- Base of a pool robot; carries everything else. 30,000 a year.
- Datum: x from the centre, y rearward from the brush axle, z from the pool floor, in mm.
- Axles on both sides, as (y, z): brush (0, 53) in an 18 mm bush; drive wheel (305, 51) on a 20 mm bore; pinion (305, 75) in a 16 mm bush; idler (290, 116), bore 14.3 inboard.
- Tracks run from x 157.5 to 199.5.
- Sealed motor box, set by the pinion bushes: four feet at x ±100, y 224 and 312, z 17.
- Upper hull: screws at x ±134, y 68 and 340, z 106.
- Dirt basket: seats at z 42 round a 150 × 22 water inlet at y 111.
- Side covers: four screws each, at (y, z) (68, 26), (68, 76), (176, 26) and (245, 80), x ±162.
- Steel stay for the middle of the brush's axle: screws from below at x 10, y 63.5 and 74.5, z 14.
- Two ballast bars on the floor: M4 screws from below at x ±131.5, y 111.5 and 147.5.
- Rubber drain flap outside each side wall: three plugs in 4 mm holes at y 202, 220 and 238, z 59.
- Power button of the motor box: reached through a 24.5 mm hole in the rear wall at x 0, z 72.
- At stall each rear axle takes 150 N from the track at x 178.5 and 195 N from the gear at x 161.5, both forward.
- Chlorinated water; must drain when lifted out.

One ABS moulding holds all axles in line; the only bracket is the steel stay at the middle of the brush's axle. It is a tub with a 3 mm floor and walls from 2.5 mm at the rim. Slides on both sides form the bosses and axle stubs, and a third opens the power button's hole in the rear wall. The top front corner of each side, round y 36, z 101.5, stays plain, since a screw boss there would hold nothing.

The rear axle is a moulded tube, about 20 mm outside and 13.7 mm inside at its root. At stall the moment at the side wall is 150 × 32 + 195 × 15 = 7.7 N m. Over a section modulus of 640 mm³ that is 12 MPa, before the gussets help. The gussets leave a gap for the pinion and also take the wheel's thrust.

The inlet rises as a throat to z 42, and ribs with ramps lead the basket on to it. The holes for the motor box's feet are wide, so that the pinion bushes can set its position. Windows low in each side let the water out past rubber flaps, which the pumps' suction shuts. Their sills are at z 17, level with the floor; 3 mm higher, they would keep about 0.2 litre in the tub when it stands level. The flaps' designer is asked to make them 3 mm longer, down to z 13: they then lap the wall 4 mm below the sills, and hang 1 mm clear of the guard's rim. Ribs under the floor stiffen it and steer water to the inlet.

CAD program (build123d, mm):

```python
"""Chassis."""

import math
from build123d import *

WALL, RIB, DRAFT = 2.5, 1.5, 0.6
CORNER_R = 1.3
ROOT_R = 0.7
PLAY = 0.3  # of wet running fits, wide enough to pass grit
BOSS_D = 7
PILOT_D = 2.8
PILOT_DEEP = 13
CLEAR_D = 3.9
SMALL_BOSS_D = 6
SMALL_PILOT_D = 2.3
UP = (0, 0, 1)
DOWN = (0, 0, -1)
RIGHT = (1, 0, 0)
LEFT = (-1, 0, 0)
FORWARD = (0, -1, 0)
SIDES = (-1, 1)
AXLE_Z, WHEELBASE = 51, 305
BRUSH_R = 53  # the fins reach 2 past the tread: the nose rests on them, and comes down on its tracks as they bend
FRONT_AXLE, REAR_AXLE, IDLER_AXLE = (0, BRUSH_R), (WHEELBASE, AXLE_Z), (290, 116)  # as (y, z)
TRACK_X = 157.5
WEB_FRONT = 3.8
WEB_REAR = 8.5
MODULE = 1.5
PINION_TEETH = 16
RING_TEETH = 48
PINION_AXLE = (WHEELBASE, AXLE_Z + MODULE * (RING_TEETH - PINION_TEETH) / 2)
BRUSH_BUSH, WHEEL_BUSH, PINION_BUSH = (16, 18, 17, 24, 1), (20, 23, 21.5, 30, 1.5), (14, 16, 21, 22, 1)  # bore, seat, length, flange and its thickness of plain bushes
BRUSH_BUSH_X, PINION_BUSH_X = TRACK_X + WEB_FRONT - PLAY - BRUSH_BUSH[4], 154.5
STUB_END = TRACK_X + WEB_REAR + WHEEL_BUSH[2] + PLAY
STUB_WALL, STUB_BOSS_D, STUB_BOSS_X, STUB_GUSSET_R = 2.8, 9.4, 164, 24  # the rear axle is a tube with a boss for its screw
IDLER_STUB_D, IDLER_EAR_X, IDLER_EAR_T = 14, 150.5, 4
STAY_SCREWS = [(10, 63.5), (10, 74.5)]
TUB_FRONT, TUB_REAR, TUB_FLOOR, TUB_TOP, TUB_WALL = 56, 352, 14, 106, 3
SIDE_X, CHEEK_X, CHEEK_R, GUARD_X = 146.3, 143, 43, 154.3
INLET_Y, INLET_L, INLET_W, INLET_TOP, GATE_Y = 111, 150, 22, 42, 200
GUIDE_X, GUIDE_Y, GUIDE_KNEE, GUIDE_TOP, GUIDE_CATCH, GUIDE_PLAY = 95, 34, 46, 68, 12, 0.5  # ribs whose ramps lead the basket on to the throat
TUB_POSTS = [(s * 134, y) for s in SIDES for y in (68, 340)]
COVER_POSTS, COVER_POST_X = [(68, 26), (68, 76), (176, 26), (245, 80)], 162  # as (y, z)
DRAIN_Y, DRAIN_Z, DRAIN_W, DRAIN_H, DRAIN_PLUGS = 220, 17, 52, 33, (-18, 0, 18)  # the sills lie level with the tub's floor, so that it drains
DRAIN_PLUG_Z = DRAIN_Z + DRAIN_H + 9
BALLAST_X = 131.5
BALLAST_Y = 129.5
BALLAST_PITCH = 36
BALLAST_SCREWS = [(s * BALLAST_X, BALLAST_Y + v * BALLAST_PITCH / 2) for s in SIDES for v in SIDES]
COVER_FACE = 206
BAY_Y = 129.5
BOX_FRONT = 209
BOX_FEET = [(s * 100, y) for s in SIDES for y in (224, 312)]
BUTTON_Z = 72
SHROUD_D = 24.5
BASKET = (240, 100)
BASKET_FLOOR = 22
BASKET_TOP = 187


def slope(degrees):
    return math.tan(math.radians(degrees))


def polar(r, degrees, about=(0, 0)):
    return about[0] + r * math.cos(math.radians(degrees)), about[1] + r * math.sin(math.radians(degrees))


def ruled(*wires):
    """A straight loft, whose flat sides are true planes."""
    def trued(face):
        if face.geom_type != GeomType.BSPLINE or not face.is_planar:
            return face
        return Face(Wire.make_polygon([edge @ 0 for edge in face.outer_wire().order_edges()]))
    return Solid(Shell([trued(face) for face in Solid.make_loft(list(wires), ruled=True).faces()]))


def creases(part, way, **within):
    """The sharp edges of a solid, outside (way 1) or inside (-1), whose x (to either side), y or z keeps to a value or a span."""
    def lies_within(point):
        place = {"x": abs(point.X), "y": point.Y, "z": point.Z}
        spans = {axis: span if isinstance(span, tuple) else (span, span) for axis, span in within.items()}
        return all(low - 0.02 < place[axis] < high + 0.02 for axis, (low, high) in spans.items())
    first, sharp = {}, []
    for face in part.faces():
        for edge in face.edges():
            other = first.setdefault(edge, face)
            if other is not face and all(lies_within(edge @ f) for f in (0, 0.25, 0.5, 0.75, 1)):
                turn = face.normal_at(edge @ 0.5).cross(other.normal_at(edge @ 0.5)).dot(edge % 0.5)
                sharp += [edge] * (way * turn > 0.5)
    return sharp


def inside_corners(part, **within):
    return creases(part, -1, **within)


def eased(room, r=CORNER_R, **within):
    """A hollow with its edges rounded, so that it leaves round corners in the piece."""
    return room.solid().fillet(r, creases(room, 1, **within))


def peg(at, way, d, length, draft=DRAFT):
    """A round boss or core pin that narrows along its way."""
    plane = Plane(at, z_dir=way)
    return Solid.make_cone(d / 2, d / 2 - length * slope(draft), length, plane) if draft else Solid.make_cylinder(d / 2, length, plane)


def bore(at, way, d, length, lead=0.4):
    """A straight hole with a lead-in at its mouth."""
    return Plane(at, z_dir=way) * turned((0, 0), (d / 2 + lead, 0), (d / 2, lead), (d / 2, length), (0, length))


def pilot(at, way, length, d=PILOT_D):
    """The cored hole of a thread-forming screw."""
    r = d / 2 + 0.05
    return Plane(at, z_dir=way) * turned((0, 0), (r + 0.35, 0), (r, 0.4), (r - length * slope(0.55), length), (0, length))


def pad(at, size, z0, z1, r=0, draft=DRAFT, turn=0, plane=Plane.XY):
    """A rectangle of that size at z0, drawn to z1 and narrowing on its way."""
    def level(z, less):
        w, h = size[0] - 2 * less, size[1] - 2 * less
        with BuildSketch() as section:
            RectangleRounded(w, h, r - less) if r else Rectangle(w, h)
        return plane * (Location((*at, z), turn) * section.face().outer_wire())
    return ruled(level(z0, 0), level(z1, abs(z1 - z0) * slope(draft)))


def rib(a, b, z0, z1, thick=RIB, plane=Plane.XY):
    """A rib from a to b, that thick at its tip z1."""
    root = thick + 2 * abs(z1 - z0) * slope(DRAFT)
    return pad(((a[0] + b[0]) / 2, (a[1] + b[1]) / 2), (math.dist(a, b), root), z0, z1, turn=math.degrees(math.atan2(b[1] - a[1], b[0] - a[0])), plane=plane)


def post(at, z0, z1, d=11):
    """A tall screw boss on a pedestal that is cored from below: the solid, and what is cut from it."""
    knee = z1 - PILOT_DEEP
    solid = [peg((*at, knee), DOWN, d, knee - z0, -DRAFT), peg((*at, z1), DOWN, BOSS_D, PILOT_DEEP + 1, -DRAFT)]
    return solid, [peg((*at, knee - 2), DOWN, d - 4, knee - z0 + 2, -DRAFT), pilot((*at, z1), DOWN, PILOT_DEEP)]


def turned(*profile):
    """Points (r, z), revolved about Z."""
    return Solid.revolve(Face(Wire.make_polygon([(r, 0, z) for r, z in profile])), 360, Axis.Z)


def cut(*solids):
    add(list(solids), mode=Mode.SUBTRACT)


def keep(solid):
    add(solid, mode=Mode.INTERSECT)


def cheek_side():
    """All that lies outboard of the right cheek's inner face, which leans for its draft."""
    lean = slope(0.55)
    with BuildPart() as side:
        with BuildSketch(Plane.XZ):
            Polygon((CHEEK_X + (TUB_TOP + 60) * lean, -60), (300, -60), (300, TUB_TOP), (CHEEK_X, TUB_TOP), align=None)
        extrude(amount=500, both=True)
    return side.part


def tub_room():
    floor = TUB_FLOOR + TUB_WALL
    return eased(pad((0, (TUB_FRONT + TUB_REAR) / 2), (2 * (SIDE_X - WALL), TUB_REAR - TUB_FRONT - 2 * WALL), TUB_TOP, floor, 3, 0.55), z=floor)


def stub_ribs():
    """Ribs from the rear axle to the guard's rim, on all sides but the pinion's. They rise as gussets to the wheel's web, which bears on them."""
    root, thrust, low, rim = WHEEL_BUSH[0] / 2 - 1.5, TRACK_X + WEB_REAR - PLAY, GUARD_X - 0.5, CHEEK_R - 1.2
    under = Plane((0, *REAR_AXLE), z_dir=RIGHT) * turned((0, SIDE_X - 2), (60, SIDE_X - 2), (60, low), (STUB_GUSSET_R, low), (WHEEL_BUSH[1] / 2 + 3, thrust), (0, thrust))
    return [rib(polar(root, a, REAR_AXLE), polar(rim / abs(math.sin(math.radians(a))) if a in (135, 225) else rim, a, REAR_AXLE), SIDE_X - 1, thrust + 1, 1.6, Plane.YZ) & under for a in range(135, 450, 45)]


def side_frame():
    """The right side of the chassis with all that it carries."""
    side, span = Plane.YZ, math.dist(FRONT_AXLE, REAR_AXLE)
    mid = Location((WHEELBASE / 2, (BRUSH_R + AXLE_Z) / 2), math.degrees(math.atan2(AXLE_Z - BRUSH_R, WHEELBASE)))  # between the axles
    stub = lambda at, x, d, end, draft=DRAFT: peg((x, *at), RIGHT, d, end - x, draft)
    with BuildPart() as frame:
        with BuildSketch(side.offset(CHEEK_X - 1)):
            with Locations(mid):
                SlotCenterToCenter(span, 2 * CHEEK_R)
            Polygon((18, AXLE_Z + CHEEK_R - 1), (TUB_FRONT + 1, AXLE_Z + CHEEK_R - 1), (TUB_FRONT + 1, TUB_TOP), (34, TUB_TOP), align=None)
        extrude(amount=SIDE_X - CHEEK_X + 1)
        keep(cheek_side())
        with BuildSketch(side.offset(SIDE_X)):  # guard between brush and track
            with Locations(mid):
                SlotCenterToCenter(span, 2 * CHEEK_R)
        extrude(amount=GUARD_X - SIDE_X, taper=1)
        with BuildSketch(side.offset(GUARD_X)):
            with Locations(mid):
                SlotCenterToCenter(span, 2 * (CHEEK_R - WALL + 0.2))
        extrude(amount=SIDE_X - GUARD_X, taper=1, mode=Mode.SUBTRACT)
        add(stub(FRONT_AXLE, SIDE_X - 1, BRUSH_BUSH[1] + 6, BRUSH_BUSH_X))
        add([rib(polar(11, a, FRONT_AXLE), polar(CHEEK_R - 1.5 if 90 <= a <= 270 else 50, a, FRONT_AXLE), SIDE_X - 1, GUARD_X - 0.5, plane=side) for a in range(0, 360, 45)])
        add(stub(PINION_AXLE, SIDE_X - 1, PINION_BUSH[1] + 5.4, PINION_BUSH_X))
        add(stub(REAR_AXLE, SIDE_X - 1, WHEEL_BUSH[0] + 0.2, STUB_END, 0.52))
        add(stub_ribs())
        cut(peg((STUB_END, *REAR_AXLE), LEFT, WHEEL_BUSH[0] - 2 * STUB_WALL, STUB_END - SIDE_X, 0.52))
        add(peg((STUB_BOSS_X, *REAR_AXLE), LEFT, STUB_BOSS_D, STUB_BOSS_X - SIDE_X + 1, -DRAFT))
        add([stub(at, SIDE_X - 1, BOSS_D + 0.3, COVER_POST_X) for at in COVER_POSTS])
        ear_y, ear_end = IDLER_AXLE[0], IDLER_EAR_X + IDLER_EAR_T
        add(pad((ear_y, TUB_TOP - WALL / 2 - 0.1), (36, WALL + 0.2), SIDE_X - 1, ear_end, draft=0, plane=side))
        add([rib((ear_y + v, AXLE_Z + CHEEK_R - 1), (ear_y + v, TUB_TOP - 1), SIDE_X - 1, ear_end - 0.5, 2, side) for v in (-13, 0, 13)])
        with BuildSketch(side.offset(IDLER_EAR_X)):
            with Locations(IDLER_AXLE):
                Circle(10)
            Polygon((ear_y - 18, TUB_TOP), (ear_y + 18, TUB_TOP), polar(10, 35, IDLER_AXLE), polar(10, 145, IDLER_AXLE), align=None)
        extrude(amount=IDLER_EAR_T)
        cut(pad((0, ear_y), (2 * IDLER_EAR_X, 80), TUB_TOP, TUB_TOP + 25, draft=-DRAFT))
        add(stub(IDLER_AXLE, ear_end, IDLER_STUB_D, COVER_FACE - WALL - 0.5, 0.52))
        cut(peg((ear_end - 1.5, *IDLER_AXLE), RIGHT, IDLER_STUB_D - 6, 60, -DRAFT))
    return frame.part


def side_holes():
    """What the right slide cores through the wall and into its bosses."""
    through = lambda at, x, d: bore((x, *at), LEFT, d, x - CHEEK_X + 1)
    windows = [pad((DRAIN_Y + v * DRAIN_W / 4, DRAIN_Z + DRAIN_H / 2), (DRAIN_W / 2 - 4, DRAIN_H), SIDE_X + 1, CHEEK_X - 1, 3, 1, plane=Plane.YZ) for v in SIDES]
    plugs = [peg((SIDE_X + 1, DRAIN_Y + v, DRAIN_PLUG_Z), LEFT, 4, 6, 0) for v in DRAIN_PLUGS]
    pilots = [pilot((COVER_POST_X, *at), LEFT, COVER_POST_X - SIDE_X) for at in COVER_POSTS]
    return [through(FRONT_AXLE, BRUSH_BUSH_X, BRUSH_BUSH[1]), through(PINION_AXLE, PINION_BUSH_X, PINION_BUSH[1]), *windows, *plugs, *pilots,
            pilot((STUB_BOSS_X, *REAR_AXLE), LEFT, STUB_BOSS_X - SIDE_X, 3.9)]


def basket_guides():
    """Two ribs on each side of the basket's foot, each with a ramp at its top."""
    half = [side / 2 - (BASKET_TOP - GUIDE_KNEE) * slope(DRAFT) + GUIDE_PLAY for side in BASKET]
    ribs = [*(((s * half[0], BAY_Y + v * GUIDE_Y), (s * (SIDE_X - 1), BAY_Y + v * GUIDE_Y)) for s in SIDES for v in SIDES),
            *(((s * GUIDE_X, BAY_Y + v * half[1]), (s * GUIDE_X, end)) for s in SIDES for v, end in ((-1, TUB_FRONT + 2), (1, BOX_FRONT - 10)))]
    mouth = [2 * (v + GUIDE_KNEE * slope(DRAFT) / 2) for v in half]
    funnel = pad((0, BAY_Y), mouth, GUIDE_KNEE, GUIDE_TOP + 1, draft=-math.degrees(math.atan2(GUIDE_CATCH, GUIDE_TOP - GUIDE_KNEE)))
    return [rib(a, b, TUB_FLOOR + TUB_WALL - 1, GUIDE_TOP, 1.3) - funnel for a, b in ribs]


floor, skid = TUB_FLOOR + TUB_WALL, AXLE_Z - CHEEK_R
with BuildPart() as chassis:
    with BuildSketch(Plane.YZ):
        lean = (TUB_TOP - TUB_FLOOR) * slope(DRAFT)
        Polygon((TUB_FRONT + lean, TUB_FLOOR), (TUB_REAR - lean, TUB_FLOOR), (TUB_REAR, TUB_TOP), (TUB_FRONT, TUB_TOP), align=None)
    extrude(amount=SIDE_X, both=True)
    right = side_frame()
    add([right, right.mirror(Plane.YZ)])
    fillet(inside_corners(chassis.part, x=SIDE_X), ROOT_R)
    fillet(inside_corners(chassis.part, x=(CHEEK_X, CHEEK_X + 1)), CORNER_R)
    cut(tub_room())
    holes = side_holes()
    cut(*holes, *(hole.mirror(Plane.YZ) for hole in holes))
    posts = [post(at, TUB_FLOOR, TUB_TOP, 10.6) for at in TUB_POSTS]
    add([s for solid, _ in posts for s in solid])
    add([rib((x + math.copysign(4.5, x), y), (math.copysign(SIDE_X - 1.5, x), y), floor - 1, TUB_TOP - PILOT_DEEP - 1, 1.1) for x, y in TUB_POSTS])
    add(pad((0, INLET_Y), (INLET_L + 2 * WALL, INLET_W + 2 * WALL), floor - 1, INLET_TOP, 7, 1))  # throat
    add([rib((s * 95, 84), (s * 95, 175), floor - 1, BASKET_FLOOR, 2) for s in SIDES])  # the basket stands on these
    add(basket_guides())
    add([peg((*at, floor - 1), UP, BOSS_D + 5.4, 4) for at in BOX_FEET])
    add([peg((*at, floor - 1), UP, SMALL_BOSS_D, 8.5) for at in STAY_SCREWS])
    add([rib((-110, y), (110, y), TUB_FLOOR + 1, skid, 2) for y in (INLET_Y + 24, GATE_Y, 335)])  # stiffen the floor and steer the water to the inlet
    add([rib((s * 108, a + 9), (s * 108, b - 9), TUB_FLOOR + 1, skid, 2) for s in SIDES for a, b in ((INLET_Y + 24, GATE_Y), (GATE_Y, 335))])  # air leaves by their ends
    add(rib((0, INLET_Y + 24), (0, 335), TUB_FLOOR + 1, skid, 2))
    add(peg((0, GATE_Y, TUB_FLOOR + 1), DOWN, 4.4, TUB_FLOOR + 1 - skid, 1))
    fillet(inside_corners(chassis.part, x=(0, CHEEK_X), y=(TUB_FRONT + WALL, TUB_REAR - WALL), z=(TUB_FLOOR, floor + CORNER_R)), ROOT_R)
    cut(pad((0, INLET_Y), (INLET_L + 0.2, INLET_W + 0.2), TUB_FLOOR - 1, INLET_TOP + 1, 5, 1))
    cut(*(s for _, cores in posts for s in cores))
    cut(*(bore((*at, floor + 3), DOWN, BOSS_D + 1.1, 3) for at in BOX_FEET), *(peg((*at, floor + 1), DOWN, CLEAR_D + 0.7, 5, 0) for at in BOX_FEET))  # wide, so that the pinions' bushes place the box
    cut(peg((0, TUB_REAR + 1, BUTTON_Z), FORWARD, SHROUD_D, WALL + 2, 0))
    cut(*(pilot((*at, TUB_FLOOR), UP, 9, SMALL_PILOT_D) for at in STAY_SCREWS))
    cut(*(peg((*at, floor + 1), DOWN, 4.5, 5, 0) for at in BALLAST_SCREWS))

result = chassis.part
```
